Sixteen thousand of these are needed a year to carry one leg each of a folding handle on the front of a rack module. All sizes are from the module's face, on which the part stands. The handle's pivot is 15 mm out, on a 2.5 mm grooved pin, 10 mm long, that must be held fast here. The leg swings 90 degrees round it, from lying along the face to pointing straight out, in a pocket 6 mm wide. A 3 mm ball in the leg is pressed towards the pivot with about 15 N, and must find a seat at both ends of the swing. From behind, an M4 screw reaches 5.2 mm into the part. An off-centre pull can put the handle's whole 150 N on one leg.

Everything but the pin hole and ball seats is round, so the post is turned from free-cutting steel bar, then drilled, tapped and nickel plated. A 12 mm foot spreads the load on the face. The body narrows to a 5.8 mm stud, which leaves 0.1 mm a side in the pocket, and ends in a ball centred on the pivot so that the leg can turn round it.

Three drilled and countersunk dimples take the ball: one on top for the raised handle and one on each side for the folded one. With both sides alike, the post can be fitted either way round. The 90 degree seats let the ball climb out under a firm push.

The weakest section is at the pin hole, where about 10 mm² of steel remains: 150/10 = 15 MPa. The M4 thread is 7.7 mm deep, 2.5 mm more than the screw reaches, so the screw clamps before it runs out of thread.

CAD program (OpenSCAD, mm):

```openscad
// Handle post. It stands on z = 0. The dimples take the detent ball: on top when raised, at either side when folded.

$fn = 96;
eps = 0.01;

PIVOT_OUT = 15;
POST_D = 12;
POST_FOOT = 2;
POST_WAIST = 8;
POST_SHOULDER = 7;
STUD_D = 5.8;
POST_NECK = POST_SHOULDER + (POST_WAIST - STUD_D) / 2;
PIN_D = 2.5;
// a drilled spot, countersunk at 90 degrees
DIMPLE_D = 2.6;
DIMPLE_DRILL = 1.5;
DIMPLE_DEPTH = 0.6;
POINT = 59;  // half the angle of a drill's point
// M4 in the posts
TAP_D = 4;
TAP_DRILL = 3.3;
TAP_DEPTH = 7.7;
TAP_DRILL_DEPTH = 8.8;

r = STUD_D / 2;

function drill_point(d) = d / 2 / tan(POINT);

// Half the section of the blind M4 hole, from the point to the mouth.
function tapped_hole() = [
    [0, TAP_DRILL_DEPTH + drill_point(TAP_DRILL)],
    [TAP_DRILL / 2, TAP_DRILL_DEPTH],
    [TAP_DRILL / 2, TAP_DEPTH],
    [TAP_D / 2, TAP_DEPTH],
    [TAP_D / 2, 0]
];

module turned(outline) {
    rotate_extrude() polygon(outline);
}

module post() {
    turned(concat(
        tapped_hole(),
        [
            [POST_D / 2, 0],
            [POST_D / 2, POST_FOOT],
            [POST_WAIST / 2, POST_SHOULDER],
            [r, POST_NECK]
        ],
        [for (a = [0 : 360 / $fn : 90]) [r * cos(a), PIVOT_OUT + r * sin(a)]]
    ));
}

module dimple() {
    turned([
        [0, eps],
        [DIMPLE_D / 2, eps],
        [DIMPLE_D / 2, 0],
        [DIMPLE_DRILL / 2, (DIMPLE_DRILL - DIMPLE_D) / 2],
        [DIMPLE_DRILL / 2, -DIMPLE_DEPTH],
        [0, -DIMPLE_DEPTH - drill_point(DIMPLE_DRILL)]
    ]);
}

module pin_hole() {
    rotate([0, 90, 0]) cylinder(d = PIN_D, h = POST_D, center = true);
}

difference() {
    post();
    translate([0, 0, PIVOT_OUT]) {
        for (tilt = [-90, 0, 90])
            rotate([tilt, 0, 0]) translate([0, 0, r]) dimple();
        pin_hole();
    }
}
```
